- Acts as a nut for the drive screw of a laboratory jack and as the pivot for four arms. Datum: middle of the bar, on its axis.
- Screw: M8 × 1.25 left-hand, square across the datum. At full height its plain middle, 8.5 mm in diameter and 46.5 mm long with 45° coned ends beyond, must seat on the bar with the bar's axis 32 mm from the screw's middle.
- Each side, outward: a 0.5 mm ring (9 mm bore, 14 mm outside) starting at 69.2 mm; an arm at 69.75 to 74.75 mm; another such ring; an arm at 75.35 to 80.35 mm. Arm holes are 8.1 mm.
- An M5 washer and lock nut close each stack, the nut from 81.6 to 87.8 mm.
- Load: the screw pulls 8.07 kN; each side's inner arm takes 1.35 kN and its outer arm 2.69 kN.
- Room when closed: 12.9 mm radius, but 8.9 mm from 68.5 mm outward and 7.6 mm from 80.5 mm outward.
- Greased; wiped with water and ethanol. 2,000 a year.

The bar bends like a beam pulled at its middle, exactly where the thread cuts it. Half the pull, 4.04 kN, acts 76 mm out. A 20 mm bar keeps 323 mm³ of section modulus beside the hole and its countersinks, so it sees 950 MPa. That calls for 17-4PH, turned, cross-drilled and tapped, then aged to 1,170 MPa yield. A separate bronze nut would need a larger hole in this same section.

Each end steps down to an 8 mm journal for the arms and an M5 stud for the nut. The journal sees about 545 MPa at its shoulder, where a 0.5 mm root radius eases the corner; the ring's 9 mm bore just clears it. The journal stops 0.2 mm inside the outer arm's face, so the nut can take up the play.

A 2.5 mm chamfer brings the shoulder down to 15 mm diameter and clears the hardware above when closed. Both mouths of the thread have 11 mm, 90° countersinks, which lead the screw in and seat its cone.

CAD program (CadQuery, mm):

```python
"""Front crossbar, tapped M8 left-hand across its middle."""

import cadquery as cq

ARM_WIDTH = 15
ARM_T = 5
SHOULDER_Y = 68.5
WASHER_T = 1.2
SHIM_T = 0.5
PLAY = 0.05  # at each face of an arm, set with the lock nut
INNER_Y = SHOULDER_Y + WASHER_T + PLAY
SHIM_Y = INNER_Y + ARM_T + PLAY
OUTER_Y = SHIM_Y + SHIM_T + PLAY
BAR_D = 20
BAR_CHAMFER = (BAR_D - ARM_WIDTH) / 2  # down to the arms' ends; it clears the washer above when closed
BAR_SHOULDER_Y = INNER_Y - PLAY - SHIM_T
BAR_JOURNAL = 8
BAR_FILLET = 0.5
JOURNAL_END = OUTER_Y + ARM_T - 0.2  # just inside the outer arm, so that the nut can take up the play
COUNTERSINK = 11  # 90 degrees, on both mouths of the tapped hole: lead-in, and seat for the spindle's middle
STUD_D = 5
STUD_END = 89
CHAMFER = 0.5
SPINDLE_D = 8


def studded_bar(diameter, shoulder, journal):
    """A bar along z with a shoulder, a journal and an M5 stud at each end."""
    return (
        cq.Workplane("XY")
        .cylinder(2 * shoulder, diameter / 2)
        .union(cq.Workplane("XY").cylinder(2 * JOURNAL_END, journal / 2))
        .union(cq.Workplane("XY").cylinder(2 * STUD_END, STUD_D / 2))
        .faces("<Z or >Z")
        .edges()
        .chamfer(CHAMFER)
    )


bar = studded_bar(BAR_D, BAR_SHOULDER_Y, BAR_JOURNAL)
journals = bar.edges("%CIRCLE").edges(cq.selectors.RadiusNthSelector(-2))
bar = journals.sort(lambda e: e.Center().z)[1:3].fillet(BAR_FILLET)
bar = bar.edges("%CIRCLE").edges(cq.selectors.RadiusNthSelector(-1)).chamfer(BAR_CHAMFER)
bar = (
    bar.copyWorkplane(cq.Workplane("YZ", origin=(BAR_D / 2, 0, 0)))
    .cskHole(SPINDLE_D, COUNTERSINK, 90)
    .copyWorkplane(cq.Workplane("ZY", origin=(-BAR_D / 2, 0, 0)))
    .cskHole(SPINDLE_D, COUNTERSINK, 90)
)

result = bar
```
